- Holds two lead batteries down in the middle of a driverless tug.
- Datum: the middle of the battery bay, at the top of the frame; y runs along the machine.
- The batteries stand side by side, from y = -138 to 138. Their tops are 30 mm above the datum. Their posts, with boots, stay more than 70 mm from the centre line.
- A frame bar begins at y = 143 on each side, on the centre line. Its top is level with the datum, 30 mm wide, with a slot for M6 nuts.
- A deck rail crosses at y = 166, its underside 89 mm above the datum. On the centre line it has an upright 6.5 mm hole for a hex key.
- Foam pads 3 mm thick, squeezed to 2, go between batteries and strap.
- Load: 16 kg a battery, thrown upward with 1 g net on a bad sill: 157 N at the middle of each.
- Must come off with one hand tool to change the batteries.
- Annual quantity: 100.

Steel sheet bent to a hat does this in one piece: feet on the two frame bars, risers past the batteries, and a bridge over them.

The bridge's underside is 32 mm above the frame, which squeezes the pads to 2 mm. The risers stand 280 mm apart inside, 2 mm clear of the cases at each end.

Each battery pushes with 157 N at a point 72.5 mm from the nearer riser, so the bridge bends with 11.4 N m. A strip 40 x 3 mm then sees 190 MPa, under the 235 of S235. At 2 mm it would see over 400 and stay bent. The 40 mm width keeps well away from the live posts.

One 6.6 mm hole in each foot, at y = 166, takes an M6 screw into the bar's slot, so two screws free the strap. A long 5 mm hex key reaches the one under the deck rail through the rail's hole. Laser cutting and bending need no tool of their own; zinc plating follows.

CAD program (build123d, mm):

```python
"""Battery strap. z = 0 is the floor; the datum at the top of the frame is at z = 296."""

from build123d import *

BAR = 30
HALF = BAR / 2
CLEAR = {3: 3.4, 4: 4.5, 5: 5.5, 6: 6.6, 8: 9, 10: 11}
FOAM_GAP = 2
FRAME_TOP = 296
MID_CROSS_Y = 158
BATTERY = (229, 138, 208)
TRAY_T = 3
TRAY_Z = 115
STRAP_W = 40
TRAY_END = MID_CROSS_Y - HALF
BATTERY_TOP, STRAP_BOLT = TRAY_Z + TRAY_T + BATTERY[2], MID_CROSS_Y + 8
Z = Vector(0, 0, 1)
ON_BASE = (Align.CENTER, Align.CENTER, Align.MIN)


def facing(at, z, x=None):
    """The place at a point, with its z axis (and x axis) in the given directions."""
    return Location(Plane(at, z_dir=z, x_dir=x))


def folded(points, thickness, radius=None):
    """The section of sheet with square bends. The metal lies on the left of the line through the points."""
    radius, line = radius or thickness, [Vector(p) for p in points]
    ways = [(b - a).normalized() for a, b in zip(line, line[1:])]
    lefts = [Z.cross(way) * thickness for way in ways]
    back = [line[0] + lefts[0], *(p + a + b for p, a, b in zip(line[1:], lefts, lefts[1:])), line[-1] + lefts[-1]]
    with BuildSketch() as sketch:
        Polygon(*line, *reversed(back), align=None)
        for p, q, a, b in zip(line[1:], back[1:], ways, ways[1:]):
            outer, inner = (p, q) if a.cross(b).Z > 0 else (q, p)
            fillet(sketch.vertices().sort_by_distance(inner)[0], radius)
            fillet(sketch.vertices().sort_by_distance(outer)[0], radius + thickness)
    return sketch.sketch


def bosses(points, way, d, length, mode=Mode.ADD):
    with Locations(*[facing(p, way) for p in points]):
        Cylinder(d / 2, length, align=ON_BASE, mode=mode)


def holes(points, way, d, depth):
    bosses(points, way, d, depth, Mode.SUBTRACT)


end, leg, top = STRAP_BOLT + 12, TRAY_END - TRAY_T, BATTERY_TOP + FOAM_GAP
with BuildPart() as strap:
    section = folded([(-end, FRAME_TOP), (-leg, FRAME_TOP), (-leg, top), (leg, top), (leg, FRAME_TOP), (end, FRAME_TOP)], TRAY_T)
    extrude(Plane.YZ * section, STRAP_W / 2, both=True)
    holes([(0, y, FRAME_TOP) for y in (-STRAP_BOLT, STRAP_BOLT)], Z, CLEAR[6], TRAY_T)

result = strap.part
```
